Inner wall of a robot's right wheel module, on which the sprung wheel arm swings.
- Datum: arm pivot at the arm's inner face; x forward, y up, z outboard.
- Arm: turns on a sleeve of 29 mm that reaches from z 0 to −4. Its case is 12.5 deep and tapers from radius 22.5 about the axle at (−58, 0) to radius 17 about the pivot; these are its sizes at z 12.5, and its sides lean in by 0.6° toward z 0. It must stop level, and again after dropping 25°. A 5 mm pin on it at (−30, 11) reaches z −2.7.
- Spring: pulls with 13 N at z 6.5, from the arm at (5, 26.5) to this part at (−42, 28.5).
- Housing: rim at z −0.8, roof inside at radius 34 about the axle and level at y 34 ahead of it, leaning in by 0.6° outboard of the rim, screws at (17.8, 32.6), (−85, 26.8), (−95.8, −2).
- A switch lead with its plug passes at (14.3, 19.5); the plug needs 6.5 mm.
- Load: up to 30 N upwards at the axle.
- Chassis wall inboard of z −3, behind x −18, with a 1 mm round at its foot; chassis floor at y −18.5, open outboard of z −0.7 for the arm and wheel.
- 50,000 a year.

Bearing, both stops and spring anchor belong in one piece, so their positions come from one mould. I choose ABS with a 2 mm plate.

The sleeve runs in a 29.25 mm bore, thickened to 3 mm by a collar that lies forward of the chassis wall.

The upward load is the large one, so the thin pin must not take it. The arm lands on a saddle 18 mm long over the axle, which fills the space up to the housing's roof with 0.1 mm to spare, so the roof backs it. The saddle is cored out and has two 1.2 mm ribs, because a solid block would sink. An arc slot, 5.4 mm wide, catches the pin only at the end of the drop.

The spring hooks on a 4.6 mm post. At 3.5 mm above its shoulder, 13 N gives 13 x 3.5 / 9.6 = 5 MPa. A rib from the thicker foot runs toward the pull.

The model, in CadQuery:

```python
"""Right wheel plate."""

import math
import cadquery as cq

WALL = 2
DRAFT = 0.6
LEAN = math.tan(math.radians(DRAFT))
ROUND = WALL / 2  # bevel along the plate's foot
CLEAR = {2: 2.3, 2.2: 2.5, 2.9: 3.2}
BOSS = {2: 4.4, 2.2: 4.6, 2.9: 6}
SUNK_D = 5.5
LEAD_IN = 0.3  # chamfer at the mouth of a seat
CLEARANCE = 10  # under the bottom cover
FLOOR = CLEARANCE + 2 * WALL
WHEEL_TRAIN = [(0.5, 12, 46, 0.3), (0.7, 12, 46, 0.3), (0.8, 12, 46, 0.3)]


def span(stage):
    return stage[0] * (stage[1] + stage[2]) / 2


def polar(r, angle, about=(0, 0)):
    return (about[0] + r * math.cos(math.radians(angle)), about[1] + r * math.sin(math.radians(angle)))


def heading(p, q):
    return math.degrees(math.atan2(q[1] - p[1], q[0] - p[0]))


WHEEL_R = 32.5
ARM_DROP = 25
WHEEL_GEARS = [(-sum(map(span, WHEEL_TRAIN[:k])), 0) for k in range(4)]  # motor, first gear, second gear, axle
AXLE = WHEEL_GEARS[-1]
ARM_R = (17, 22.5)
ARM_DEPTH = 12.5
SLEEVE_D = 29
STOP_PIN = (-30, 11)
STOP_PIN_D = 5
HORN, SPRING_POST, SPRING_PEG_D, SPRING_Z = (5, 26.5), (-42, 28.5), 4.6, 6.5
SADDLE_X, SADDLE_RIBS = (-68, -50), (-62, -56)
HOUSING_Z, HOUSING_FOOT, HOUSING_R = (-0.8, 23, 36), FLOOR - WHEEL_R, WHEEL_R + 3.5
HOUSING_LUGS = [(17.8, 32.6), (-85, 26.8), (-95.8, -2)]
LEAD_HOLE = (14.3, 19.5)
LEAD_HOLE_D = 6.5


def level(z):
    return cq.Workplane("XY", origin=(0, 0, z))


def belt(z, *circles):
    """The outline round circles (centre, radius), given anticlockwise, at height z."""
    turn = lambda a, b: heading(a[0], b[0]) - math.degrees(math.acos((a[1] - b[1]) / math.dist(a[0], b[0])))
    outline = level(z)
    for k, (centre, r) in enumerate(circles):
        start = turn(circles[k - 1], (centre, r))
        end = turn((centre, r), circles[(k + 1) % len(circles)])
        first = polar(r, start, centre)
        outline = outline.lineTo(*first) if k else outline.moveTo(*first)
        outline = outline.threePointArc(polar(r, start + (end - start) % 360 / 2, centre), polar(r, end, centre))
    return outline.close()


def arm_outline(z, inset=0):
    return belt(z, ((0, 0), ARM_R[0] - inset), (AXLE, ARM_R[1] - inset))


def housing_outline(z, inset=0):
    """Round tyre and arm; it runs on below the floor."""
    foot = HOUSING_FOOT - 30
    return belt(
        z,
        ((5, foot), 16 - inset),
        ((5, 19.8), 16 - inset),
        (AXLE, HOUSING_R - inset),
        ((AXLE[0] - WHEEL_R + 6.5, foot), 10 - inset),
    )


top, tip = HOUSING_Z[0], ARM_DEPTH - 0.5
under = top - WALL

plate = (
    housing_outline(under)
    .extrude(WALL)
    .intersect(cq.Workplane("XY", origin=(-120, HOUSING_FOOT, under)).box(160, 60 - HOUSING_FOOT, WALL, centered=False))
    .union(level(under).pushPoints(HOUSING_LUGS).circle((BOSS[2.9] + 1) / 2).extrude(WALL))
)

# clears the round foot of the chassis wall
bevel = (
    cq.Workplane("YZ", origin=(-120, 0, 0))
    .polyline([(HOUSING_FOOT, under), (HOUSING_FOOT + ROUND, under), (HOUSING_FOOT, under + ROUND)])
    .close()
    .extrude(160)
)
plate = plate.cut(bevel)

# sleeve seat and lead hole
seat_d = SLEEVE_D + 0.25
plate = (
    plate.union(level(under).circle((SLEEVE_D + 4) / 2).extrude(top - 3 - under))
    .faces(">Z")
    .workplane(origin=(0, 0, 0))
    .cskHole(seat_d, seat_d + 2 * LEAD_IN, 90)
    .pushPoints([LEAD_HOLE])
    .hole(LEAD_HOLE_D)
)

r, start = math.hypot(*STOP_PIN), heading((0, 0), STOP_PIN)
a, b, half = start - 2, start + ARM_DROP - math.degrees(0.18 / r), STOP_PIN_D / 2 + 0.2
slot = (
    level(under)
    .moveTo(*polar(r + half, a))
    .threePointArc(polar(r + half, (a + b) / 2), polar(r + half, b))
    .threePointArc(polar(half, b + 90, polar(r, b)), polar(r - half, b))
    .threePointArc(polar(r - half, (a + b) / 2), polar(r - half, a))
    .threePointArc(polar(half, a - 90, polar(r, a)), polar(r + half, a))
    .close()
    .extrude(WALL)
)
plate = plate.cut(slot)  # its lower end stops the arm's drop

# the arm lands here, over its axle, and the housing's roof backs it
saddle = (
    housing_outline(top, WALL + 0.1)
    .extrude(tip - top, taper=DRAFT)
    .intersect(
        level(top).moveTo(sum(SADDLE_X) / 2, 30).rect(SADDLE_X[1] - SADDLE_X[0], 60).extrude(tip - top, taper=DRAFT)
    )
    .cut(arm_outline(ARM_DEPTH).extrude(top - ARM_DEPTH, taper=DRAFT))
)
plate = plate.union(saddle)

cells = level(tip)
for x0, x1 in [
    (SADDLE_X[0] + 1.3, SADDLE_RIBS[0] - 0.6),
    (SADDLE_RIBS[0] + 0.6, SADDLE_RIBS[1] - 0.6),
    (SADDLE_RIBS[1] + 0.6, SADDLE_X[1] - 1.3),
]:
    cells = cells.moveTo((x0 + x1) / 2, 30).rect(x1 - x0, 60)
cores = (
    cells.extrude(top - tip, taper=DRAFT)
    .intersect(housing_outline(tip, WALL + 1.7).extrude(top - tip, taper=DRAFT))
    .cut(arm_outline(top, -1.6 - LEAN * (tip - top)).extrude(tip - top, taper=DRAFT))
)
plate = plate.cut(cores)

# spring post
post = level(top).moveTo(*SPRING_POST).circle((SPRING_PEG_D + 3) / 2).extrude(SPRING_Z - 3.5 - top, taper=DRAFT)
rib_end = polar(26, heading(SPRING_POST, HORN), SPRING_POST)
rib = belt(top, (SPRING_POST, 0.8), (rib_end, 0.8)).extrude(SPRING_Z - 3.7 - top, taper=DRAFT)  # rib against the spring's pull
peg = (
    level(SPRING_Z - 3.5)
    .moveTo(*SPRING_POST)
    .circle(SPRING_PEG_D / 2 + LEAN * 3.5)  # true size at SPRING_Z
    .extrude(10.5, taper=DRAFT)
)
plate = (
    plate.union(post)
    .union(rib)
    .union(peg)
    .cut(level(under).moveTo(*SPRING_POST).circle(3.2 / 2).extrude(WALL + 1.5, taper=DRAFT))
)

# holes for ST2.9 countersunk screws
sunk_r, hole_r = SUNK_D / 2 + 0.05, CLEAR[2.9] / 2
countersink = (
    cq.Workplane("XZ")
    .polyline([
        (0, under),
        (sunk_r, under),
        (sunk_r, under + 0.05),
        (hole_r, under + sunk_r - hole_r + 0.05),
        (hole_r, top),
        (0, top),
    ])
    .close()
    .revolve(360, (0, 0, 0), (0, 1, 0))
)
for x, y in HOUSING_LUGS:
    plate = plate.cut(countersink.translate((x, y, 0)))

result = plate
```
